This is the upper half of the flat body of an indoor model aeroplane, seen by the audience as a fish's back and dorsal fin. Datum: the mouth; x toward the belly, s aft, in mm.
- It stands on the wing's upper face, which starts at (-9.4, 0.5) heading 18° toward the back: 62 straight, R256 turning 11° toward the belly, 7 straight, R626 through 22°, 30 straight, R450 back through 6°, then straight to s 604. The wing ends at s 496; behind it the same straight is the edge of the body's lower half.
- Two tabs, 6 thick, stand 4 proud of that face at runs 140 and 255, tapering from 20 to 18. Runs are taken from the wing's start along the middle of its 6 mm sheet, 3 below the face.
- A strip 160 x 6 x 1.5 lies on the face from run 439.
- Motor plate 2 thick, its aft face through (0.5, 0) and tilted 2° with the back edge aft, with a notch floor at x -17.5.
- The rudder's edge ends at x -91.
- A 70 mm eye is centred on each side at (-83, 86).
- The travel crate allows x -290.
- Keep it light. Yearly need: 20.

Everything here is profile, so one laser cut in 6 mm green foam makes the part with no second operation. The sheet matches the thickness of the tabs and the width of the strip, and the bought colour saves paint on the tail.

The lower edge follows the wing's upper face and, behind s 496, the edge of the body's lower half. Two tapered notches take the tabs with 0.1 mm clearance a side. A recess 1.5 mm deep takes the strip, with 0.4 mm spare at each end. At the nose a small lip steps into the motor plate's notch and ends flush with the plate's front.

The dorsal fin rises to x -242, inside the crate's limit, and then falls to a narrow tail root near x -77, which makes the outline read as a fish. The forehead is kept full enough to lie behind the whole of each eye.

The model, in CadQuery:

```python
"""Back half, drawn flat: the origin is the mouth, x runs toward the belly and y forward, so y = -s.
The functions below call s the station, and the sketch's y is their z."""

import cadquery as cq
from math import cos, radians, sin

FOAM = 6  # every sheet
PLAY = 0.2  # of tabs in their slots
BACK = [(-37, 12), (-58, 23), (-80, 33), (-101, 45), (-121, 61), (-141, 83), (-171, 133), (-180, 160), (-184, 186), (-191, 201), (-217, 232), (-230, 259),
        (-240, 293), (-242, 323), (-233, 344), (-212, 359), (-185, 371), (-166, 383), (-157, 399), (-154, 430), (-152, 461),
        (-146, 486), (-136, 508), (-125, 519), (-113, 523), (-100, 519), (-83, 505)]
TAIL_ROOT = [(-77, 531), (-78, 553), (-82, 576)]
RUDDER_STATION = 604
RUDDER_BACK = -91
WING_X, WING_STATION, NOSE_SLOPE = -6.5, 1.4, -18
CAMBER = [(62, 250, 11), (7, 620, 22), (30, 450, -6)]
JOINT_LAND, REAR_CHORD = 20, 49  # the flat ahead of the sheet joint, and the rear sheet with its spar
FRONT_TABS, TAB_ROOT, TAB_TIP, TAB_H = (140, 255), 24, 18, 10  # runs of the tabs that pass through the wing
STIFFENER_T, STIFFENER_L, STIFFENER_LAP = 1.5, 160, 15  # bamboo strip in the body's seam
HINGE_GAP = 0.6
MOTOR_X, THRUST_TILT = 0.5, 2
PLATE = 44
PLATE_T = 2
PLATE_NOTCH = 4
MOUTH_BACK = -22


def flat(points):
    """(x, station) as points of a sketch whose origin is the mouth."""
    return [(x, -station) for x, station in points]


STRETCHES = [s for length, radius, turn in CAMBER for s in ((length, 0), (radians(abs(turn)) * (radius + FOAM / 2), turn))]
REAR_RUN = sum(length for length, _ in STRETCHES)
JOINT_RUN = REAR_RUN + JOINT_LAND
HINGE_RUN = JOINT_RUN + REAR_CHORD + HINGE_GAP / 2
REAR_SLOPE = NOSE_SLOPE + sum(turn for _, turn in STRETCHES)
STIFFENER_RUN = JOINT_RUN - STIFFENER_LAP


def on_wing(run, lift=0):
    """(x, z) from the mouth of the point at that run, lifted from the wing's middle toward the belly."""
    x, z, slope = WING_X, -WING_STATION, radians(NOSE_SLOPE)
    for length, turn in STRETCHES:
        step = min(run, length)
        if turn and step > 0:
            radius, end = length / radians(turn), slope + radians(turn) * step / length
            x, z, slope = x + radius * (cos(slope) - cos(end)), z + radius * (sin(slope) - sin(end)), end
        else:
            x, z = x + step * sin(slope), z - step * cos(slope)
        run -= step
    return x + run * sin(slope) + lift * cos(slope), z - run * cos(slope) + lift * sin(slope)


def on_plate(across, up=0):
    """(x, z) from the mouth of a point on the motor plate's underside."""
    tilt = radians(THRUST_TILT)
    return MOTOR_X + across * cos(tilt) - up * sin(tilt), across * sin(tilt) + up * cos(tilt)


def run_at_plate(lift):
    """Where the wing's nose flat, carried on, meets the motor plate."""
    x, z = on_wing(0, lift)
    tilt = radians(THRUST_TILT)
    return (z * cos(tilt) - (x - MOTOR_X) * sin(tilt)) / cos(radians(NOSE_SLOPE) - tilt)


BODY_END = RUDDER_STATION - HINGE_GAP / 2
SEAM_RUN = HINGE_RUN + (BODY_END + on_wing(HINGE_RUN, -FOAM / 2)[1]) / cos(radians(REAR_SLOPE))


def tab(run, grow=0, height=TAB_H):
    """A tapered tab of the belly half, through the wing and into the back half."""
    root, tip, low = TAB_ROOT / 2 + grow, TAB_TIP / 2 + grow, FOAM / 2 - height - grow
    return [on_wing(run + root, FOAM / 2 + 1), on_wing(run - root, FOAM / 2 + 1), on_wing(run - tip, low), on_wing(run + tip, low)]


lift, nose, step = -FOAM / 2, run_at_plate(-FOAM / 2), PLATE_NOTCH - PLATE / 2 - PLAY / 2
outline = (
    cq.Workplane("XY")
    .moveTo(*on_wing(nose, lift))
    .lineTo(*on_plate(step))
    .lineTo(*on_plate(step, PLATE_T))
    .lineTo(*on_plate(MOUTH_BACK, PLATE_T))
    .spline(flat(BACK), includeCurrent=True)
    .spline(flat([*TAIL_ROOT, (RUDDER_BACK, BODY_END)]), includeCurrent=True)
    .lineTo(*on_wing(SEAM_RUN, lift))
    .lineTo(*on_wing(REAR_RUN, lift))
)

# the wing's underside from the rear to the nose flat, which closes the outline
run = REAR_RUN
for length, turn in reversed(STRETCHES[1:]):
    middle, end = on_wing(run - length / 2, lift), on_wing(run - length, lift)
    outline = outline.threePointArc(middle, end) if turn else outline.lineTo(*end)
    run -= length
half = outline.close().extrude(FOAM)

for run in FRONT_TABS:
    half = half.cut(cq.Workplane("XY").polyline(tab(run, PLAY / 2)).close().extrude(FOAM))

front, rear = STIFFENER_RUN - 2 * PLAY, STIFFENER_RUN + STIFFENER_L + 2 * PLAY
stiffener_slot = (
    cq.Workplane("XY")
    .polyline([on_wing(rear), on_wing(front), on_wing(front, lift - STIFFENER_T), on_wing(rear, lift - STIFFENER_T)])
    .close()
    .extrude(FOAM)
)

result = half.cut(stiffener_slot)
```
